Each two-axis nanopositioner, 400 a year, needs an upper body whose table is fixed to the lower axis while its frame carries the user's load, 15 N down or 5 N up, through ±0.05 mm along X. In mm from the centre of its top face, with Z inward, the load plate takes M3 screws at (±15,±15) and 1.5 dowels at (13.1,−13.1) and (−13.1,13.1), and a 2 mm key must pass through the M3 positions; the table joins the lower one at Z 12.5 by M2.5 screws at (±7.8,±7.8) and 2.5 pins at ±(3.3,3.3). M2 screws at (−8.3,±2.2) in the frame and (8.3,±2.2) in the table hold the drive, a 5 mm spring presses between them with 19 N, M1.6 screws at +X, Y ±5.75, Z 3.2 and 10.1 hold a sensor with a 0.5 gap, a 2.4 lead duct passes at (13,−7.5), and a 0.61 cover closes the top.

The load must sit above the cover, so four corner pads, 8.3 mm square, stand round a cross-shaped recess 0.9 mm deep. With the 0.61 mm cover in it, the pads are 0.29 mm proud.

Each M3 thread is 6 mm deep and continues as a 2.5 mm bore, which lets the key through. The dowel holes are drilled 1.55 mm; anodising closes them to about 1.54 mm, a slip fit.

The frame hangs on four leaves cut from the same 7075-T6 block, 7.5 mm long, 7.25 mm high and 0.17 mm thick at their ends. They bend easily along X, yet a centred 15 N stresses them by only 3.75 x 3.75 / 1.49 = 9 MPa.

The pin holes are reamed to 2.51 mm after anodising, which would otherwise close them to about 2.50 mm, so the body slides onto its pins and keeps the axes square. Milling and anodising come before the wire cuts, which leaves the flexures' cut faces bare of brittle oxide.

The model, in CadQuery:

```python
"""Upper body, modelled on its head: its top face is at z = 0."""

import cadquery as cq

SIDE, HEIGHT, TIER_GAP, EDGE = 40, 25, 0.5, 0.2
HALF, TABLE_TOP = SIDE / 2, HEIGHT / 2
TIER = TABLE_TOP - TIER_GAP / 2
PAD = 8.3
PAD_R = 2
RELIEF = 0.3
MOUNT_PITCH, LOAD_D, LOAD_CSK = 30, 3, 3.6  # ISO 261 M3
KEY_D = 2.5
DOWEL_AT, DOWEL_D, DOWEL_CSK = 13.1, 1.55, 1.8  # 1.54 when anodised: a slip fit for ISO 2338 dowels of 1.5
LOAD_DEPTH = 6
DOWEL_DEPTH = 3
COVER_SEAT = 0.9
SCREW_PITCH_Y, SCREW_Z = 11.5, (3.2, 10.1)
SCREW_HOLE, SCREW_BORE, SCREW_SINK = 1.8, 3.3, 1.2
WALL = 2
BAY_W = 22
BAY_FLOOR = 5
MILL_R = 1.7
INSIDE, MID_Z = HALF - WALL, (BAY_FLOOR + TIER) / 2
JOINT_PITCH, JOINT_BOSS = 15.6, 5
JOINT_HOLE = 2.7
PIN_AT = 3.3
PIN_D = 2.5
PIN_FIT = 0.01
DUCT_AT, DUCT_D, DUCT_CSK = (-7.5, 13), 2.4, 2.8  # through both frames, for the upper axis's leads
KERF = 0.4
ROOT_R = 0.15
START_W = 1.6
LEAF_X, LEAF_L, LEAF_T, LEAF_END, LEAF_BELLY, TABLE_Y, TONGUE_W = 10, 7.5, 0.17, 3, 0.8, 10, 8.8
STOP_GAP, LAND_D, LAND_GAP = 0.26, 6, 0.08  # overload stops: the cuts at the table's two ends, and four lands between the tiers
GUIDE_X, GUIDE_Y = LEAF_X + LEAF_BELLY / 2 + KERF, TABLE_Y + LEAF_L
TABLE_X = GUIDE_X - STOP_GAP
LUG_X = 8.3
LUG_PITCH = 4.4
DRIVE_D = 2
BED_L, BED_W, BED_Z, TRENCH_W = 22, 9.4, 8.3, 11.5  # the feet stand on the bed, and the rest hangs free in the trench
TRENCH_Z = BED_Z + RELIEF
SPRING_D = 5
SPIGOT_W = 2.4
SPIGOT_L = 0.8
SPRING_L, SPRING_ROOM = INSIDE - TABLE_X, SPRING_D + 2 * KERF
SPRING_Y = (TONGUE_W + SPRING_ROOM) / 2 + KERF
HOLDER_W = 15
HOLDER_T = 2.5
PLATE_W = 10
PLATE_T = 0.5
SENSOR_GAP = 0.5
HOLDER_X = INSIDE - HOLDER_T
NOSE_X = HOLDER_X - 2 * PLATE_T - SENSOR_GAP
CORNERS = [(x, y) for x in (-1, 1) for y in (-1, 1)]
MOUNTS = [(x * MOUNT_PITCH / 2, y * MOUNT_PITCH / 2) for x, y in CORNERS]
JOINTS = [(x * JOINT_PITCH / 2, y * JOINT_PITCH / 2) for x, y in CORNERS]
LUGS = [(x * LUG_X, y * LUG_PITCH / 2) for x, y in CORNERS]
DOWELS = [(DOWEL_AT, -DOWEL_AT), (-DOWEL_AT, DOWEL_AT)]
PINS = [(-PIN_AT, -PIN_AT), (PIN_AT, PIN_AT)]
SCREWS = [(y * SCREW_PITCH_Y / 2, z) for y in (-1, 1) for z in SCREW_Z]


def span(x0, x1, y0, y1):
    """A block between two x and two y, as high as the table."""
    return (
        cq.Workplane(origin=((x0 + x1) / 2, (y0 + y1) / 2, 0))
        .rect(x1 - x0, y1 - y0)
        .extrude(TABLE_TOP)
    )


def rounded(length, width, height, radius=MILL_R):
    """A block with rounded upright edges."""
    return cq.Workplane().rect(length, width).extrude(height).edges("|Z").fillet(radius)


def cross(length, width, height, inner_r, outer_r):
    """The cross that lies between four corner pads."""
    reach = width / 2 + 0.1
    return (
        rounded(length, width, height, outer_r)
        .union(rounded(width, length, height, outer_r))
        .edges(cq.selectors.BoxSelector((-reach, -reach, 0), (reach, reach, height)))
        .edges("|Z")
        .fillet(inner_r)
    )


def wire_cuts():
    """The four windows that free the table and its leaves."""
    # Rooms for the table, the leaves, the sensor, the spring and two of the wire's start holes
    rooms = (
        cq.Workplane()
        .rect(2 * GUIDE_X, 2 * (TABLE_Y + KERF))
        .extrude(TABLE_TOP)
        .rarray(2 * LEAF_X, 1, 2, 1)
        .rect(LEAF_BELLY + 2 * KERF, 2 * GUIDE_Y)
        .extrude(TABLE_TOP)
        .union(span(0, INSIDE, -PLATE_W / 2 - KERF, PLATE_W / 2 + KERF))
        .union(span(HOLDER_X - KERF, INSIDE, -HOLDER_W / 2 - KERF, HOLDER_W / 2 + KERF))
        .union(span(-INSIDE, -LEAF_X, SPRING_Y - SPRING_ROOM / 2, SPRING_Y + SPRING_ROOM / 2))
        .union(span(-START_W / 2, START_W / 2, -TABLE_Y - START_W, TABLE_Y + START_W))
    )
    # Table with its sensor nose, forked round the frame's tongue, which carries the drive's fixed foot
    table = (
        span(-TABLE_X, TABLE_X, -TABLE_Y, TABLE_Y)
        .union(span(0, NOSE_X, -PLATE_W / 2, PLATE_W / 2))
        .cut(span(-TABLE_X, STOP_GAP - TRENCH_W / 2, -TONGUE_W / 2 - KERF, TONGUE_W / 2 + KERF))
    )
    tongue = span(-INSIDE, -TRENCH_W / 2, -TONGUE_W / 2, TONGUE_W / 2)
    # The spring's two spigots
    spigots = (
        cq.Workplane()
        .pushPoints([(-INSIDE, SPRING_Y), (-TABLE_X, SPRING_Y)])
        .rect(2 * SPIGOT_L, SPIGOT_W)
        .extrude(TABLE_TOP)
    )
    # Leaves
    leaves = (
        cq.Workplane()
        .rarray(2 * LEAF_X, TABLE_Y + GUIDE_Y, 2, 2)
        .rect(LEAF_T, LEAF_L)
        .extrude(TABLE_TOP)
        .rarray(2 * LEAF_X, TABLE_Y + GUIDE_Y, 2, 2)
        .rect(LEAF_BELLY, LEAF_L - 2 * LEAF_END)
        .extrude(TABLE_TOP)
    )
    windows = rooms.cut(table).cut(tongue).cut(spigots).cut(leaves)
    return windows.edges("|Z").fillet(ROOT_R)


def pockets():
    """The drive's trench and bed, and the pocket that shapes the spigots from each side."""
    spring_x = SPRING_L / 2 - INSIDE
    below = rounded(SPRING_L, SPRING_ROOM, MID_Z - SPIGOT_W / 2).translate((spring_x, SPRING_Y, 0))
    above = rounded(SPRING_L, SPRING_ROOM, TIER).translate((spring_x, SPRING_Y, MID_Z + SPIGOT_W / 2))
    return (
        rounded(TRENCH_W, 2 * INSIDE, TRENCH_Z)
        .union(rounded(BED_L, BED_W, BED_Z))
        .union(below)
        .union(above)
    )


def axis_body(duct, pin_hole):
    """The block with its bay, guide, and the seats of drive, spring and sensor."""
    return (
        cq.Workplane()
        .box(SIDE, SIDE, TIER, centered=(True, True, False))
        .edges()
        .chamfer(EDGE)
        .pushPoints(JOINTS)
        .circle(JOINT_BOSS / 2)
        .extrude(TABLE_TOP)
        .pushPoints(MOUNTS)
        .circle(LAND_D / 2)
        .extrude(TABLE_TOP - LAND_GAP / 2)
        .cut(cross(2 * INSIDE, BAY_W, BAY_FLOOR, PAD_R, MILL_R))
        .cut(pockets())
        .pushPoints(PINS)
        .circle(pin_hole / 2)
        .cutThruAll()  # reamed
        .pushPoints(LUGS)
        .circle(DRIVE_D / 2)
        .cutThruAll()  # tapped
        .cut(wire_cuts())
        .copyWorkplane(cq.Workplane("YX", origin=(*duct, BAY_FLOOR)))
        .cskHole(DUCT_D, DUCT_CSK, 90, TIER)
        .copyWorkplane(cq.Workplane("XY", origin=(*duct, TIER)))
        .cskHole(DUCT_D, DUCT_CSK, 90, TIER)
        .copyWorkplane(cq.Workplane("YZ", origin=(HALF, 0, 0)))
        .pushPoints(SCREWS)
        .cboreHole(SCREW_HOLE, SCREW_BORE, SCREW_SINK, WALL)
    )


# The holes are drilled from the top face, at z = 0; their patterns stay the same when x and y are swapped
result = (
    axis_body(DUCT_AT[::-1], PIN_D + PIN_FIT)
    .cut(cross(2 * SIDE, SIDE - 2 * PAD, COVER_SEAT, PAD_R, MILL_R))
    .copyWorkplane(cq.Workplane("YX"))
    .pushPoints(MOUNTS)
    .cskHole(LOAD_D, LOAD_CSK, 90, LOAD_DEPTH)
    .pushPoints(MOUNTS)
    .hole(KEY_D)
    .pushPoints(DOWELS)
    .cskHole(DOWEL_D, DOWEL_CSK, 90, DOWEL_DEPTH)
    .pushPoints(JOINTS)
    .hole(JOINT_HOLE)
)
```
